- Leads air between a row of slots in a robot's curved end panel and a fan behind it, and holds the filter.
- Datum: the fan's axis, level and square to the panel's middle.
- Panel: inner face curved in plan at radius 406, straight upright. Nine level slots, 6 high and 13.5 apart, centred on the axis, reach 50 to each side.
- Fan: 120 square, screw holes 105 apart both ways, with a 4 mm guard in front of it.
- Filter: a soft round mat, 112 across and 15 thick, changed from inside.
- The fan may blow either way.
- Rain is driven through the slots and must not stay inside or reach the electrics.
- 120 a year, two per robot.

One face must fit a curve and the other a flat fan. Printed in PA12, the duct gets both without tooling, and its curved face is bonded straight to the panel.

It is a block 134 mm square, 26 deep on the axis and 20 at the sides. A rim 11 mm wide round the opening gives the adhesive its seat.

Behind the slots lies a chamber 112 mm square. Its floor is 56 under the axis, while the lowest slot reaches down to 57, so water drains out by that slot.

From the fan's side, a round nest 112 across and 14 deep takes the mat. The guard squeezes it by 1 mm against a 3 mm lip with a 104 mm opening.

A whole lip would stand 4 mm above the nest's lowest point, so rain that soaks the mat would stay there or run out through the guard toward the electrics. A drain 10 mm wide therefore runs along the nest's bottom and through the lip. Its floor falls from 56.5 under the axis to 57 at the panel, level with the lowest slot's edge. It starts 2 mm in from the fan's face, which leaves a sill there at 56, 1 mm above the way out. Under the drain the rim is still 10 mm wide.

Four 2.8 mm holes take thread-forming screws through fan and guard. They end 3 mm short of the wet chamber.

The part in build123d (millimetres):

```python
"""Fan duct."""

from functools import cache
from build123d import *

BOND = 0.15  # adhesive gap
PILOT_HOLE = {2.9: 2.3, 3.5: 2.8}  # for thread-forming screws in plastic
HALF_WIDTH = 350
NOSE, END_R, BLEND_R = 575, 410, 80
END_CENTRE = NOSE - END_R
WALL = 4
FAN_HOLES = 105
FAN_SEAT_X = 545
DUCT_SIZE = 134
FAN_SEAT = 17
FILTER = (112, 15)
FILTER_NEST = 14
DRAIN, DRAIN_SILL, DRAIN_DEPTH = 10, 2, (0.5, 1)  # width, sill left at the fan's side, depth under the nest at its start and at the panel
UP = (0, 0, 1)


def corners(w, h):
    return [(x * w / 2, y * h / 2) for x in (-1, 1) for y in (-1, 1)]


def slab(x, y, z, mode=Mode.ADD):
    """A block between the limits x, y and z."""
    with Locations((min(x), min(y), min(z))):
        Box(*(abs(b - a) for a, b in (x, y, z)), align=Align.MIN, mode=mode)


def plan(inset=0.0, z=0.0):
    """The body's outline from above: flat sides, round ends, blended."""
    with BuildSketch(Plane.XY.offset(z)) as sketch:
        SlotCenterToCenter(2 * END_CENTRE, 2 * (END_R - inset))
        Rectangle(4 * NOSE, 2 * (HALF_WIDTH - inset), mode=Mode.INTERSECT)
        fillet([v for v in sketch.vertices() if abs(v.Y) > 1], BLEND_R - inset)
    return sketch.sketch


@cache
def make_fan_duct():
    """Carries the fan and its guard, which keeps the filter in its nest behind the air slots."""
    half, seat = DUCT_SIZE / 2, Plane.YZ.offset(FAN_SEAT_X)
    with BuildPart() as duct:
        extrude(plan(WALL + BOND, -half), DUCT_SIZE, dir=UP)
        slab((FAN_SEAT_X, NOSE), (-half, half), (-half, half), Mode.INTERSECT)
        slab((FAN_SEAT_X + FAN_SEAT, NOSE), (-FILTER[0] / 2, FILTER[0] / 2), (-FILTER[0] / 2, FILTER[0] / 2), Mode.SUBTRACT)
        with BuildSketch(seat):
            Circle(FILTER[0] / 2 - 4)
        extrude(amount=FAN_SEAT, mode=Mode.SUBTRACT)
        with BuildSketch(seat):
            Circle(FILTER[0] / 2)
            with Locations(*corners(FAN_HOLES, FAN_HOLES)):
                Circle(PILOT_HOLE[3.5] / 2)
        extrude(amount=FILTER_NEST, mode=Mode.SUBTRACT)
        start, panel, low = FAN_SEAT_X + DRAIN_SILL, NOSE - WALL, -FILTER[0] / 2
        with BuildSketch(Plane.XZ):  # drains the nest through the lip to the lowest slot
            with BuildLine():
                Polyline((start, 0), (start, low - DRAIN_DEPTH[0]), (panel, low - DRAIN_DEPTH[1]), (panel, 0), (start, 0))
            make_face()
        extrude(amount=DRAIN / 2, both=True, mode=Mode.SUBTRACT)
    return duct.part


result = make_fan_duct()
```
